Ten wires cross the window of a gas heater and keep hands and cloth from its glowing plate. Four of these parts carry the wires, which makes 240,000 a year.

Measured from the window's centre and the panel's outer face, in mm:
- The window is 128 high. Above and below it the panel has 3.4 holes at ±69, for 2.9 tapping screws with 5.5 heads.
- Air slots begin at 76 above the centre and must stay open.
- The wires are 2.5 thick, run across at 13 pitch and are centred on the window, so the outermost lie at ±58.5. Their backs should stand 6 to 8 off the panel.
- Each wire must be joined firmly to every support.
- The part sits in front of a plate at 850 °C and is in full view.

A flat strip bent into a shallow bridge gives the wires a level bed and the screws a flat foot. I make it from DC01, 8 wide and 1.2 thick, in a progressive die. Low-carbon steel resistance-welds well to the wires. The welded guard is then chromed as a whole, which gives the visible finish.

The bridge's outer face is 6.5 above the panel. The legs stand at ±63. With 1.2 inside radius at the bends, the top is flat out to 61.2, and the outermost wire's edge at 59.75 still lies on it.

The feet run out to ±74, short of the air slots. Each has one 3.4 hole at ±69. The screw's head begins at 66.25, clear of the bend, which ends at 64.8. All four bends share one radius, so the tool stays simple.

CAD program (FreeCAD, mm):

```python
"""Guard bow."""

import FreeCAD as App
import Part
from FreeCAD import Vector

CLEAR = 3.4
WINDOW_H = 128
BOW_T = 1.2
BOW_W = 8
BOW_H = 6.5
BOWS_X = (-99, -33, 33, 99)
GUARD_SCREWS = [(x, s * (WINDOW_H / 2 + 5)) for x in BOWS_X for s in (-1, 1)]

leg, t = WINDOW_H / 2 - 1, BOW_T
half = [
    (leg - t / 2, BOW_H - t),
    (leg - t / 2, 0),
    (leg + 11, 0),
    (leg + 11, t),
    (leg + t / 2, t),
    (leg + t / 2, BOW_H),
]

outline = half + [(-y, z) for y, z in half[::-1]]
points = [Vector(-BOW_W / 2, y, z) for y, z in outline]
profile = Part.Face(Part.makePolygon(points + points[:1]))
bow = profile.extrude(Vector(BOW_W, 0, 0))


def bend_edges(shape):
    """Edges across the width of the bow, without those at the ends of the feet."""
    return [
        e for e in shape.Edges
        if e.BoundBox.XLength > BOW_W / 2 and abs(e.CenterOfMass.y) < leg + 1
    ]


# inside of the bends
inside = [e for e in bend_edges(bow) if t / 2 < e.CenterOfMass.z < BOW_H - t / 2]
bow = bow.makeFillet(t, inside)

# outside of the bends
outside = [
    e for e in bend_edges(bow)
    if e.CenterOfMass.z < 0.01 or e.CenterOfMass.z > BOW_H - 0.01
]
bow = bow.makeFillet(2 * t, outside)

screw_holes = [
    Part.makeCylinder(CLEAR / 2, 5, Vector(0, v, -2.5))
    for _, v in GUARD_SCREWS[:2]
]

result = bow.cut(screw_holes)
Part.show(result)
```
